A flat cable, 6 mm wide and 1.2 mm thick, rolls in a loop behind a laboratory sampler's moving carriage, and its ends need a holder that keeps them still against a pull of a few newtons without cutting the jacket; 450 are needed a year. The cable stands on edge to a flat metal wall, its middle 4.5 to 4.75 mm from that wall, and the wall has an M3 thread 6 mm above the cable's mid-plane. At one of the places where the holder is used, a ledge lies 2.5 mm below that mid-plane. Another wall passes by, parallel to the first and 9.5 mm from it; the cable is already wired at both ends when it is fitted, in a dry room.

Because the cable is wired already, it can't be threaded through a hole. I give the block a slit that is open towards the wall: the cable is pushed in sideways, and the wall shuts it in. The cable's far edge lies up to 7.75 mm from the wall, so the slit is 7.8 mm deep. A floor of 1.2 mm brings the block to 9 mm, which leaves 0.5 mm to the wall that passes. Below, it ends 2.2 mm from the cable's mid-plane, 0.3 mm clear of the ledge.

The slit is 1.6 mm wide. Three ribs, 1.5 mm wide and on alternate sides, narrow it to 1.45 mm. Powder printing keeps a slit only to about ±0.2 mm, so a slit of 1.3 mm, meant to grip by itself, would come out anywhere from 0.95 to 1.35 mm at the ribs, and one clamp would bite 0.25 mm deep while the next left the cable loose. The wider slit's gap, 1.25 to 1.65 mm, always takes the 1.2 mm cable, and one to five strips of 0.1 mm polyester film, pushed in beside it before the block is screwed on, make it tight. The ribs then press the jacket into a slight wave and hold it; at no more than 0.1 mm, their bite is too shallow to cut it. The M3 × 10 screw's head is sunk 3.5 mm, or it would foul the moving wall.

Slit and ribs would need a fine core in a mould. Printed in PA12 powder they need no tool, and 450 small blocks a year nest in a few builds.

CAD program (build123d, mm):

```python
"""Band clamp. The flat cable is pushed sideways into the slit, whose ribs bite its jacket; the wall that it is screwed to shuts the slit."""

import math
from typing import NamedTuple
from build123d import *

X, Y, Z = Vector(1, 0, 0), Vector(0, 1, 0), Vector(0, 0, 1)
CUT = Mode.SUBTRACT


def frame(origin, x=X, z=Z):
    return Location(Plane(origin, x_dir=x, z_dir=z))


def facing(origin, z):
    return Location(Plane(origin, z_dir=z))


def about(middle, size):
    return middle - size / 2, middle + size / 2


def grid(us, vs):
    return [(u, v) for u in us for v in vs]


def both(size):
    return -size, size


PITCH = {2: 0.4, 2.5: 0.45, 3: 0.5, 4: 0.7, 5: 0.8, 6: 1}
CLEARANCE = {2: 2.4, 2.5: 2.9, 2.9: 3.3, 3: 3.4, 4: 4.5, 5: 5.5}
COUNTERBORE = {2: 4.4, 2.5: 5, 2.9: 6.5, 3: 6.2, 4: 8, 5: 9.5}
CLINCH_HOLE = {3: 4.2, 4: 5.4}
STANDARD = {"Cap screw": "ISO4762 M", "Button screw": "ISO7380 M", "Countersunk screw": "ISO10642 M", "Set screw": "ISO4026 M", "Tapping screw": "TAPPING "}
CAP, BUTTON, SUNK, SET, TAPPING = STANDARD
PULLEY_MIDDLE = 11.5
BLOCK_T = 12
BLOCK_NOSE = 21
PULLEY_GAP = 1
BELT_BEHIND = -BLOCK_T - PULLEY_GAP - PULLEY_MIDDLE  # the long belt's plane on Y and Z
CLAMP_FACE = 7.5
RAIL_12 = dict(w=12, h=8, pitch=25, screw=3, head=6, sink=4.5, top=13, block_w=27, block_l=34.7, along=15, across=20, deep=3.5)
RAIL_7 = dict(w=7, h=4.8, pitch=15, screw=2, head=4.2, sink=2.3, top=8, block_w=17, block_l=22.5, along=8, across=12, deep=2.5)
BAND_T = 1.2
BAND_SLIT_W, BAND_RIB_H = 1.6, 0.15  # printed to 0.2 either way, the slit always takes the flat cable; strips of 0.1 film beside it make it tight
BAND_CLAMP_L = 12
BAND_CLAMP_D = 9
Z_STRAP, Z_STRAP_HOLES = (10, 28, 4.5), both(11)
TRAVEL = {"X": (-260, 475), "Y": (-253, 2), "Z": (-330, 70), "plunger": (0, 64)}
SPINE_Y = (-36, 43)
SPINE_BACK = 3
Z_GEAR = frame((4, SPINE_Y[1] - SPINE_BACK - BLOCK_NOSE, 512), -Y, X)
Z_BELT = Z_GEAR.position.X + BELT_BEHIND
Z_BAND_X = 39.5
Z_BAND_BACK = SPINE_Y[1] - SPINE_BACK
Z_BAND_FIXED = 285
HEAD_Z = 110
SLIDE_X = (-13, 32)
SLIDE_Y = (15, 23)
EAR_Z = about(309, Z_STRAP[0])
CORD_Y = 16.5
CORD_CLIPS = [frame((x, CORD_Y, z), Y, X) for x, z in ((-SLIDE_X[0], 74), (-SLIDE_X[0], 125), (-SLIDE_X[0], 176), (SLIDE_X[1], 226), (SLIDE_X[1], 270))]  # on the slide's right edge
Z_CLAMP_AT = frame((Z_BELT, Z_GEAR.position.Y, 262), -Z, X)
TOOL_Z = (47, 64)
TOOL_PINS = [(x, -5) for x in both(15)]
ROD_X = 8.5
ROD_Y = 10.5
CLIP_T = 0.6
GUIDE_TRAVEL = 38
SEAT_Z = (110, 146)
SPRING_Z = (TOOL_Z[1] + CLIP_T, 138)
PLUNGER_TOP = 161
LEAD_X = 17
PLUNGER_RAIL_AT, PLUNGER_RAIL_L, PLUNGER_BLOCK = frame((0, SLIDE_Y[0], 198), Z, -Y), 96, -33
LEAD_BRACKET_Z = (260, 268)


def outline(points):
    """A face through corners (u, v), or (u, v, radius) where they are rounded."""
    corners = []
    for before, here, after in zip(points[-1:] + points[:-1], points, points[1:] + points[:1]):
        p, radius = Vector(*here[:2]), here[2] if len(here) > 2 else 0
        back, on = (Vector(*before[:2]) - p).normalized(), (Vector(*after[:2]) - p).normalized()
        half = math.radians(back.get_angle(on)) / 2
        reach, rise = radius / math.tan(half), radius / math.sin(half) - radius
        corners.append((p + back * reach, p + (back + on).normalized() * rise, p + on * reach) if radius else (p, None, p))
    edges = []
    for (start, middle, end), following in zip(corners, corners[1:] + corners[:1]):
        if middle is not None:
            edges.append(Edge.make_three_point_arc(start, middle, end))
        if (following[0] - end).length > 1e-6:
            edges.append(Edge.make_line(end, following[0]))
    return Face(Wire(edges))


def oblong(u, v, r=0):
    return [(u[0], v[0], r), (u[1], v[0], r), (u[1], v[1], r), (u[0], v[1], r)]


def prism(along, points, reach, mode=Mode.ADD):
    """Extrudes an outline along X (corners in y, z), Y (x, z) or Z (x, y) from one coordinate to another."""
    plane = Plane.YZ if along == X else Plane.XZ if along == Y else Plane.XY
    extrude((plane * outline(points)).moved(Location(along * reach[0])), amount=reach[1] - reach[0], dir=along, mode=mode)


def slab(x, y, z, r=0, along=Z, mode=Mode.ADD):
    """A box between three pairs of coordinates; its edges that run along one axis may be rounded."""
    u, v, reach = (y, z, x) if along == X else (x, z, y) if along == Y else (x, y, z)
    prism(along, oblong(u, v, r), reach, mode)


def turn(profile, places=((0, 0, 0),), way=Z, mode=Mode.ADD):
    """Revolves an outline of (radius, height) about the given way, at each place."""
    solid = Solid.revolve(Plane.XZ * outline(profile), 360, Axis.Z)
    add([solid.moved(facing(place, way)) for place in places], mode=mode)


def drill(places, way, d, depth, lead_in=0.0):
    r = d / 2
    mouth = [(r + lead_in, 0), (r, lead_in)] if lead_in else [(r, 0)]
    turn([(0, 0), *mouth, (r, depth), (0, depth)], places, way, CUT)


def tap(places, way, d, depth, pitch=None):
    """A blind tapped hole: the thread, and the drilled core beyond it."""
    pitch = pitch or PITCH[d]
    core, end = round(d - pitch, 1) / 2, depth + 1.6 * pitch
    turn([(0, 0), (d / 2, 0), (d / 2, depth), (core, depth), (core, end), (0, end + 0.36 * core)], places, way, CUT)


class Screws(NamedTuple):
    """A pattern of like screws: where their heads bear, the way they are driven, and how much they clamp before the thread starts."""

    kind: str
    d: float
    length: float
    places: list
    way: Vector
    grip: float

    def at(self, depth):
        return [Vector(place) + self.way * depth for place in self.places]

    def moved(self, location):
        return self._replace(places=[(location * Pos(place)).position for place in self.places], way=turned_by(location, self.way))

    def clear(self, sunk=0.0, depth=None):
        """Cuts the clearance holes, with their countersinks, or with counterbores so deep."""
        r, depth = CLEARANCE[self.d] / 2, depth or self.grip
        if self.kind == SUNK:
            head = [(0, 0), (1.13 * self.d, 0), (r, 1.13 * self.d - r)]
        elif sunk:
            head = [(0, -sunk), (COUNTERBORE[self.d] / 2, -sunk), (COUNTERBORE[self.d] / 2, 0), (r, 0)]
        else:
            head = [(0, 0), (r, 0)]
        turn([*head, (r, depth), (0, depth)], self.places, self.way, CUT)

    def tap(self, through=0.0):
        """Cuts the threads: blind, or through a wall so thick."""
        if through:
            drill(self.at(self.grip), self.way, self.d, through)
        else:
            tap(self.at(self.grip), self.way, self.d, self.length - self.grip + 1.5 * PITCH[self.d])

    def clinch(self, t):
        drill(self.at(self.grip), self.way, CLINCH_HOLE[self.d], t)

    def threads(self, depth):
        """These threads as a bought part lists them."""
        return [thread(self.d, PITCH[self.d], a, b) for a, b in zip(self.at(self.grip), self.at(self.grip + depth))]


def turned_by(location, way):
    return (location * Pos(way)).position - location.position


def listed(vector):
    return [round(v, 4) for v in Vector(vector)]


def thread(d, pitch, start, end, male=False):
    return {"male": male, "d": d, "pitch": pitch, "from": listed(start), "to": listed(end)}


def rail_holes(rail, length):
    count = int((length - 0.8 * rail["w"]) // rail["pitch"]) + 1
    return [rail["pitch"] * (k - (count - 1) / 2) for k in range(count)]


def rail_screws(rail, length):
    grip = rail["h"] - rail["sink"]
    return Screws(CAP, rail["screw"], 8 if rail is RAIL_12 else 6, [(x, 0, grip) for x in rail_holes(rail, length)], -Z, grip)


def block_screws(rail, blocks, length):
    grip = length - rail["deep"] + 0.5
    holes = [(block + x, y) for block in blocks for x, y in grid(about(0, rail["along"]), about(0, rail["across"]))]
    return Screws(CAP, rail["screw"], length, [(x, y, rail["top"] + grip) for x, y in holes], -Z, grip)


def z_strap_screws(kind, length, wall):
    return Screws(kind, 3, length, [(0, y, -wall) for y in Z_STRAP_HOLES], Z, wall)


CLAMP_SCREWS = Screws(CAP, 3, 12, [(x, 0, -0.2) for x in both(5.5)], Z, CLAMP_FACE + 0.2)
BAND_SCREW = Screws(CAP, 3, 10, [(0, 5.5, 6)], -Y, 5.5)
Z_BAND_STRAPS = frame((Z_BAND_X, Z_BAND_BACK, Z_BAND_FIXED), Z, -Y), frame((Z_BAND_X, SLIDE_Y[0], sum(EAR_Z) / 2), Z, -Y)  # on the spine, and on the slide
Z_STRAP_SCREWS = [z_strap_screws(*screw).moved(place) for screw, place in zip(((SUNK, 8, SPINE_BACK), (CAP, 12, SLIDE_Y[1] - SLIDE_Y[0])), Z_BAND_STRAPS)]
CORD_CLIP_SCREW = Screws(CAP, 2, 6, [(3.5, 0, 2.4)], -Z, 2.4)
TOOL_SCREWS, SEAT_SCREWS = (Screws(CAP, 3, 12, [(x, SLIDE_Y[1] - 3.5, z) for x in both(3.7)], -Y, 4.5) for z in (sum(TOOL_Z) / 2, SEAT_Z[1] - 3.5))
ROD_SCREWS = Screws(SUNK, 2, 8, [(x, ROD_Y, 0) for x in both(ROD_X)], Z, 3)
PLUNGER_BLOCK_SCREWS = block_screws(RAIL_7, [PLUNGER_BLOCK], 12).moved(PLUNGER_RAIL_AT)


def rod_places(z):
    return [(x, ROD_Y, z) for x in both(ROD_X)]


def guide(bench, piece, rail, length, blocks, body, way=Z, travel=45):
    """A rail with its blocks, screwed down in every hole; the blocks are pushed along to clear the holes under them."""
    block, screws = "Guide block" if rail is RAIL_12 else "Plunger guide block", rail_screws(rail, length)
    names = bench.step([bench.copy(piece), *(bench.copy(block, Pos(x, 0, 0), body) for x in blocks)], way, travel)
    covered = [p for p in screws.places if any(abs(p[0] - x) < (rail["block_l"] + rail["head"]) / 2 for x in blocks)]
    bench.screw(screws._replace(places=[p for p in screws.places if p not in covered]))
    bench.screw(screws._replace(places=covered))
    bench.steps[-1]["aside"] = dict.fromkeys(names[1:], listed(turned_by(bench.origin, X * math.copysign(3 * rail["block_l"], -blocks[0]))))


def head(tower):
    """Slide and needle guide; the plunger's motor and the syringe tool follow once the slide is on its blocks."""
    unit = tower.aside("head", Pos(0, 0, HEAD_Z), "slide")
    unit.put("Z slide")
    unit.clamp = unit.put("Belt clamp", Z_CLAMP_AT, -X)
    unit.screw(CLAMP_SCREWS.moved(Z_CLAMP_AT))
    unit.put("Z band strap", Z_BAND_STRAPS[1], -Y)
    unit.screw(Z_STRAP_SCREWS[1])
    for place in CORD_CLIPS:
        unit.at(place).put("Cord clip", travel=10)
        unit.screw(CORD_CLIP_SCREW.moved(place))
    base = unit.aside("tool base")
    base.put_all("Flag pin", [Pos(x, y, TOOL_Z[0]) for x, y in TOOL_PINS], join=(base.put("Tool base"), "press"))
    base.put_all("Guide rod", [Pos(p) for p in rod_places(0)], -Z, 70, "needle guide")
    base.put_all("E-clip", [frame(p, -Y) for p in rod_places(TOOL_Z[1])], Y, 10, "needle guide")
    foot = base.aside("needle guide", body="needle guide")
    foot.put("Vial magnet", way=-Z, join=(foot.put("Needle guide"), "glue"))
    base.bring(foot, -Z)
    base.screw(ROD_SCREWS, "needle guide")
    unit.bring(base, -Y)
    unit.screw(TOOL_SCREWS)
    unit.put_all("Guide spring", [Pos(p) for p in rod_places(SPRING_Z[0])], travel=240)
    unit.put("Spring seat", travel=200)
    unit.screw(SEAT_SCREWS)
    guide(unit.at(PLUNGER_RAIL_AT), "Plunger rail", RAIL_7, PLUNGER_RAIL_L, [PLUNGER_BLOCK], "plunger")
    unit.put("Plunger carriage", way=-Y, body="plunger")
    unit.screw(PLUNGER_BLOCK_SCREWS, "plunger")
    unit.joint("plunger", "slide", "slide", (0, 0, PLUNGER_TOP), range=TRAVEL["plunger"])
    unit.joint("needle guide", "slide", "slide", (0, ROD_Y, TOOL_Z[0]), range=(0, GUIDE_TRAVEL), holds_by="load")
    unit.joint("plunger motor", "hinge", "slide", (LEAD_X, 0, LEAD_BRACKET_Z[1]))
    return unit


slit = BAND_CLAMP_D - 1.2
with BuildPart() as clamp:
    slab(about(0, BAND_CLAMP_L), (0, BAND_CLAMP_D), (-2.2, 10), 1, Y)
    slab(both(BAND_CLAMP_L), (0, slit), about(0, BAND_SLIT_W), mode=CUT)
    for x, side in ((-3.5, 1), (0, -1), (3.5, 1)):
        slab(about(x, 1.5), (0, slit), sorted((side * (BAND_SLIT_W / 2 - BAND_RIB_H), side * BAND_T)))
    BAND_SCREW.clear(sunk=BAND_CLAMP_D - BAND_SCREW.grip)

result = clamp.part
```
